Closes the watertight box of a toy car that swims and may be dunked to 0.3 m. 100,000 a year.

Datum: x across from the middle, y forward, z up (mm).
- Box rim: z 16.5, wall 1.5, outside x ±31.5, y 28.2 to 124.5. The wall passes inside eight screw columns.
- Columns (x, y): ±27.3, 32.4; ±26, 118.5; 27.3 at 54.4 and 97.2; −27.3 at 62 and 104.8. Their 3.7 pegs end at z 17.7; screws are 2.3.
- A rubber gasket, 1.6 high, follows the rim; the lid holds it.
- Board: x ±14.5 from y 30.3, top z 15.7. Its parts and wires reach z 24 within x ±13.5, y 32 to 103; only the switch's 3.3 mm plunger, at x 0, y 55, reaches z 28.2.
- At z 0, hold down two motors' 8 mm end bosses (y 49.15 and 110.05, motor ends at |x| 15.5 by the shaft and 15.3 behind) and two 2 mm pins (y 63.4 right, 95.8 left, |x| 15.5 to 29.6).
- At x 0, y 55: seat at z 26.5 for a rubber boot under a 20 mm ring, 2.4 high; a 6.2 mm stem passes.

The lid must squeeze a gasket evenly between screws up to 55 mm apart, and also hold the motors down. I mould it in ABS, so that ribs, groove and boot seat come in one shot.

The plate is 1.5 mm thick and lands on the pegs. That leaves 1.2 mm for the 1.6 mm gasket, a 25% squeeze that the screws can't change. A short outer skirt and an inner lip make the gasket's groove, with 0.15 mm of play on each side of the rim's width. The lip is 8 mm deep and 1.2 mm thick. It stiffens the spans between the screws, and its tapered edge finds the box before the gasket touches. It is cut back over the board.

A hump with 1.5 mm walls clears the board's parts. On it stands a collar with a 20.15 mm pocket for the ring, round a 12 mm hole. Drafted ribs reach down to z 0, where half-round seats hold the motor bosses and pins.

CAD program (build123d, mm):

```python
"""Core lid. A skirt and a lip make the gasket's groove. The lip runs unbroken round the screws, stiffens the spans between them, and finds the tub before the gasket does."""

import math
from build123d import *

BUTTON_Y = 55
CLEAR = 2.6
MOTOR_M = 0.5
PINION_Z = 10
FIRST_Z = 47
SECOND_M = 0.6
SECOND_PINION_Z = 11
SECOND_Z = 43
WHEEL_M = 0.8
DRIVE_Z = 20
IDLER_Z = 24
REAR_Z = 35
REAR_IDLERS = [WHEEL_M * ((REAR_Z + IDLER_Z) / 2 + k * IDLER_Z) for k in range(3)]
DRIVE_Y = REAR_IDLERS[-1] + WHEEL_M * (IDLER_Z + DRIVE_Z) / 2
TO_COMPOUND = SECOND_M * (SECOND_Z + SECOND_PINION_Z) / 2
TO_MOTOR = TO_COMPOUND + MOTOR_M * (FIRST_Z + PINION_Z) / 2
COMPOUND_Y = {side: DRIVE_Y - side * TO_COMPOUND for side in (1, -1)}  # 1 is right: that motor lies behind the drive shafts
MOTOR_Y = {side: DRIVE_Y - side * TO_MOTOR for side in (1, -1)}
PIN_D = 2
COMPOUND_PIN_L = 14
CORE_HALF, CORE_REAR, CORE_FRONT = 31.5, 28.2, 124.5
CORE = [(CORE_HALF, CORE_REAR, 4.2), (CORE_HALF, CORE_FRONT, 5.9)]
CORE_Z, CORE_WALL, CORE_DRAFT = 16.5, 1.5, 0.6
GASKET_T = 1.2
GROOVE_PLAY = 0.15
LIP_T, LIP_DEPTH, SKIRT_DEPTH = 1.2, 8, 1.9  # the two walls of the lid's groove
COLUMN_X = 27.3
COLUMN_R = 3.3
COLUMNS = {side: [(COLUMN_X, 32.4), *sorted((COLUMN_X, DRIVE_Y + side * y) for y in (-25.2, 17.6)), (26, 118.5)] for side in (1, -1)}
CORE_SCREWS = [(side * x, y) for side, columns in COLUMNS.items() for x, y in columns]
MOTOR_X, SADDLE_T, OUTER_SADDLE_X = 15.5, 2.1, 26.8
HUMP, HUMP_Z = [(16.6, 30.1, 3.4), (16.6, 107, 7)], 26.5
RING_D = 20
RING_H = 2.4
BOARD = dict(w=29, y0=30.3, y1=92, z=14.5, t=1.2)
BOARD_TOP = BOARD["z"] + BOARD["t"]
MOTOR_D = 24.2
MOTOR_L = 30.8
MOTOR_BOSS = 8


def both(half):
    return [*half, *[(-p[0], *p[1:]) for p in reversed(half)]]


def handed(points, side):
    return [(side * p[0], *p[1:]) for p in points]


def box(x0, x1, y0, y1, *radius):
    return [(x0, y0, *radius), (x1, y0, *radius), (x1, y1, *radius), (x0, y1, *radius)]


def slope(degrees):
    return math.tan(math.radians(degrees))


def outline(points, inset=0.0, z=0.0):
    """A closed wire through corners at height z, moved in by inset."""
    if sum(a[0] * b[1] - a[1] * b[0] for a, b in zip(points, [*points[1:], points[0]])) < 0:
        points = points[::-1]
    spots, corners = [Vector(p[0], p[1], z) for p in points], []
    for k, spot in enumerate(spots):
        a, b = (spot - spots[k - 1]).normalized(), (spots[(k + 1) % len(spots)] - spot).normalized()
        turn = math.atan2(a.cross(b).Z, a.dot(b))
        corner = spot + Vector(0, 0, 1).cross(a + b) * (inset / (1 + math.cos(turn)))
        if len(points[k]) < 3:
            corners.append([corner])
            continue
        r = max(points[k][2] - inset * math.copysign(1, turn), 0.2)
        reach = r * math.tan(abs(turn) / 2)
        corners.append([corner - a * reach, corner + (b - a).normalized() * r * (1 / math.cos(turn / 2) - 1), corner + b * reach])
    edges = []
    for before, corner in zip([corners[-1], *corners], corners):
        edges.append(Edge.make_line(before[-1], corner[0]))
        if len(corner) == 3:
            edges.append(Edge.make_three_point_arc(*corner))
    return Wire(edges)


def prism(points, z0, z1, draft=0.0, inset=0.0):
    """The outline at z0, narrowing by the draft toward z1."""
    if not draft:
        return Solid.extrude(Face(outline(points, inset, z0)), (0, 0, z1 - z0))
    return Solid.make_loft([outline(points, inset, z0), outline(points, inset + abs(z1 - z0) * slope(draft), z1)], ruled=True)


def turned(profile):
    """A profile of (r, z) corners, revolved about z."""
    return Solid.revolve(Plane.XZ * Face(outline(profile)), 360, Axis.Z)


def peg(d, z0, z1, draft=0.6, at=(0, 0), lead=0.0):
    """A round boss or core pin of diameter d at z0, narrowing toward z1; lead is a chamfer that flares at z0."""
    way, r = math.copysign(1, z1 - z0), d / 2
    mouth = [(r + lead, z0), (r - lead * slope(draft), z0 + way * lead)] if lead else [(r, z0)]
    return turned([(0, z0), *mouth, (r - abs(z1 - z0) * slope(draft), z1), (0, z1)]).translate((*at, 0))


def sideways(shape, side):
    """Turns a shape drawn with x along the car and z outward into the lid's own frame."""
    return shape.moved(SIDE[side])


SIDE = {1: Plane.YZ.location, -1: Rot(0, 180, 0) * Plane.YZ.location}


def room_outline():
    """The wall of the dry room, which passes inside the columns of the lid's screws."""
    wall, r, bend, flanks = CORE_HALF - CORE_WALL, COLUMN_R, 1.7, []
    for side, ((x0, y0), *between, (x1, y1)) in COLUMNS.items():
        flank = [(x0 - r, CORE_REAR + CORE_WALL, bend), (x0 - r, y0 + r, r - 0.1), (wall, y0 + r, bend)]
        for x, y in between:
            flank += [(wall, y - r, bend), (x - r, y - r, r - 0.1), (x - r, y + r, r - 0.1), (wall, y + r, bend)]
        flanks.append(handed([*flank, (wall, y1 - r, bend), (x1 - r, y1 - r, r - 0.1), (x1 - r, CORE_FRONT - CORE_WALL, bend)], side))
    return flanks[0] + flanks[1][::-1]


def saddles(root):
    """The ribs, from their root to z = 0, that hold the motors' bosses and shut in the compound gears' pins. A boss's play lies toward the gear."""
    ribs = []
    for side in (1, -1):
        motor, pin, face, back = MOTOR_Y[side], COMPOUND_Y[side], MOTOR_X - 0.05, MOTOR_X - MOTOR_L + 0.05
        plans = [box(face, face + SADDLE_T, motor - side * 6.5, pin + side * 2.8), box(back - SADDLE_T, back, motor - 6, motor + 6)]
        plans.append(box(OUTER_SADDLE_X, 30.2 if root < 0 else 29.3, pin - 2.1, pin + 2.1))
        if root < 0:  # only for the box's ribs, which rise from below: the stop at the pin's inner end
            plans.append(box(face - 1.4, face + 0.5, motor + side * (MOTOR_D / 2 + 0.3), pin + side * 2.8))
        seats = [sideways(peg(MOTOR_BOSS + 0.1, -20, 20, 0, (motor + side * 0.05, 0)), side), sideways(peg(PIN_D + 0.06, face, face + COMPOUND_PIN_L + 0.2, 0, (pin, 0)), side)]
        ribs += [prism(handed(plan, side), root, 0, 0.55) - seats for plan in plans]
    return ribs


def hump(inset):
    with BuildPart() as form:
        add(prism(both(HUMP), CORE_Z + GASKET_T + (-1 if inset else 1), HUMP_Z - inset, 1.5, inset))
        fillet(form.faces().sort_by(Axis.Z)[-1].edges(), 3 - inset)
    return form.part


under, edge, room = CORE_Z + GASKET_T, -GROOVE_PLAY - LIP_T, room_outline()
tip, taper = under - LIP_DEPTH, (LIP_DEPTH - 1) * slope(CORE_DRAFT)
skirt = prism(both(CORE), under, under - SKIRT_DEPTH, 1, edge) - prism(both(CORE), under, under - SKIRT_DEPTH, -3, -GROOVE_PLAY)
lip = prism(room, under, tip + 1, CORE_DRAFT, GROOVE_PLAY) + prism(room, tip + 1, tip, 25, GROOVE_PLAY + taper) - prism(room, under, tip, -CORE_DRAFT, -edge)
over_board = prism(box(-BOARD["w"] / 2 - 0.4, BOARD["w"] / 2 + 0.4, CORE_REAR, CORE_REAR + 6), BOARD_TOP + 0.3, tip, -2)
with BuildPart() as lid:
    add([prism(both(CORE), under, under + CORE_WALL, 1, edge), hump(0), peg(RING_D + 2.8, HUMP_Z - 0.5, HUMP_Z + RING_H, 1, (0, BUTTON_Y))])
    add([hump(CORE_WALL), peg(RING_D + 0.15, HUMP_Z + RING_H, HUMP_Z, 1, (0, BUTTON_Y), 0.3) + peg(12, HUMP_Z - 2, HUMP_Z + 1, 0, (0, BUTTON_Y)),
         *[peg(CLEAR, under, under + 2, 0, at) for at in CORE_SCREWS]], mode=Mode.SUBTRACT)
    add([*saddles(under + 0.3), skirt, lip - over_board])

result = lid.part
```
